- Houses the emergency stop, start button and main switch on top of a mobile robot.
- It stands on a flat 3 mm shelf. Datum: the box's middle, x to the rear.
- Stop switch: 16 mm panel hole at (-13, 0), 16 deep from the panel's top face, ring nut 21 across.
- Start button: 12 mm hole at (17, 12), 16 deep, nut 15 across. Toggle switch: 6 mm hole at (24, -12), 14 deep from the panel's underside.
- Leads rise through a 16 mm hole in the shelf at (7, 0).
- M3 screws come up through the shelf at (-29, -19) and (29, 19).
- Room: a radio 39 mm ahead of the middle, the shelf's end 45 mm behind it, and screw heads 28 mm to each side.
- The stop is struck by hand, in a hurry. Dry, dusty use.
- Two a year.

Two boxes a year justify no mould, and the shape has walls, bosses and three odd holes, so I print it in PA12 powder, which needs no supports.

The deepest switch, the toggle, ends 16.5 mm below the box's top. At 21 mm high that is 4.5 mm above the shelf, which leaves room for the leads to turn. The plan is 72 x 52 mm, inside the radio and the screw heads. Walls and top are 2.5 mm and in one piece, open below, so a blow on the stop goes down the walls into the shelf.

Two bosses, 11 mm across, stand in opposite corners over the shelf's screws. Each takes a heat-set M3 insert, because a thread in the nylon itself would wear when the box is opened. The boss beside the start button clears its nut by 0.9 mm. Outer edges are rounded.

CAD program (FreeCAD, mm):

```python
"""Stop box."""

import FreeCAD as App
import Part
from FreeCAD import Vector

STOP_BOX = (72, 52, 21)
STOP_BOX_X = 159
STOP_BOX_WALL = 2.5
STOP_X = 146
MAIN_SWITCH_AT, START_AT = (183, -12), (176, 12)  # beside the stop button


def rounded_box(length, width, height, radius):
    box = Part.makeBox(length, width, height, Vector(-length / 2, -width / 2, 0))
    uprights = [e for e in box.Edges if abs(e.CenterOfMass.z - height / 2) < 0.01]
    return box.makeFillet(radius, uprights)


def cylinders(points, d, depth):
    return [Part.makeCylinder(d / 2, depth, Vector(x, y, 0)) for x, y in points]


STOP_BOX_SCREWS = [(-29, -19), (29, 19)]

length, width, height = STOP_BOX
body = rounded_box(length, width, height, 5)
body = body.makeFillet(2, [e for e in body.Edges if e.CenterOfMass.z > height - 0.01])

depth = height - STOP_BOX_WALL
cavity = rounded_box(length - 2 * STOP_BOX_WALL, width - 2 * STOP_BOX_WALL, depth, 2.5)
cavity = cavity.cut(cylinders(STOP_BOX_SCREWS, 11, depth))
body = body.cut(cavity)

holes = cylinders(STOP_BOX_SCREWS, 4, 8)  # M3 heat-set inserts
holes += cylinders([(STOP_X - STOP_BOX_X, 0)], 16.2, height + 1)  # IEC 60947-5-1 panel hole, 16
for (x, y), bush in ((MAIN_SWITCH_AT, 6), (START_AT, 12)):
    holes += cylinders([(x - STOP_BOX_X, y)], bush + 0.2, height + 1)

result = body.cut(holes).removeSplitter()
Part.show(result)
```
